An optical head of 5 kg, 230 mm tall, hangs under a beam by a bracket at each end, and this is the left one, needed 60 times a year. Measured from the edge where the head's end face meets the beam's flat underside, with x away from the head and y across it, the beam takes M6 screws at y = ±20 mm and ends at x = 32 mm, while the head has M5 threads at y = ±10 mm, 14.5 mm down; a window frame on that face begins 23 mm down. The beam's underside spans y = ±40 mm, the head's cover must slide out past the bracket with its inner face at y = -33.5 mm, and a hard stop of the carriage adds 100 N along y to the 25 N of weight.

The head's aim depends on this corner being square, so it is milled from a block of 6061-T6 rather than bent. The loads are small: 25 N hanging 20 mm from the head's face stresses the flange by less than 1 MPa, and in a hard stop 100 N at half the head's height pulls an M6 screw with at most 100 x 115 / 40 = 288 N. Stiffness and room for the screws set the sizes.

The flange is 8 mm thick and reaches 30 mm out, with its two 6.6 mm holes at x = 20 mm. The leg is 10 mm thick and 21 mm deep, 2 mm short of the window frame. An M5 cap head, 8.5 mm across, then has 2.25 mm to the flange above and as much to the leg's lower edge.

Across the head the bracket runs from y = -31 to 39.5 mm. That is nearly the full width, for a firm seat, yet it stays 2.5 mm inside the cover's path.

CAD program (CadQuery, mm):

```python
"""Left head angle."""

import cadquery as cq

BOTH = (-1, 1)
CLEARANCE = {5: 5.5, 6: 6.6}

CELL = 40
BEAM_W = 2 * CELL
HEAD_T = 78
HEAD_FACE = 0.5 - BEAM_W / 2
COVER_T = 5
GASKET_GAP = 2
RIM = HEAD_FACE + HEAD_T - COVER_T - GASKET_GAP
HANGER_OUT, HANGER_DOWN, HANGER_FLANGE, HANGER_LEG, HANGER_SCREW = 30, 21, 8, 10, (10, 14.5)
HANGER_BACK = RIM - 0.5

PAIR = (-CELL / 2, CELL / 2)
side = -1

flange_holes = (
    cq.Workplane("XY")
    .pushPoints([((HANGER_OUT + HANGER_LEG) / 2, y) for y in PAIR])
    .circle(CLEARANCE[6] / 2)
    .extrude(-HANGER_FLANGE)
)
leg_holes = (
    cq.Workplane("YZ")
    .pushPoints([(s * HANGER_SCREW[0], -HANGER_SCREW[1]) for s in BOTH])
    .circle(CLEARANCE[5] / 2)
    .extrude(HANGER_LEG)
)

result = (
    cq.Workplane("XZ", origin=(0, side * HEAD_FACE, 0))
    .polyline([
        (0, 0),
        (HANGER_OUT, 0),
        (HANGER_OUT, -HANGER_FLANGE),
        (HANGER_LEG, -HANGER_FLANGE),
        (HANGER_LEG, -HANGER_DOWN),
        (0, -HANGER_DOWN),
    ])
    .close()
    .extrude(HANGER_BACK - HEAD_FACE)
    .cut(flange_holes)
    .cut(leg_holes)
)
```
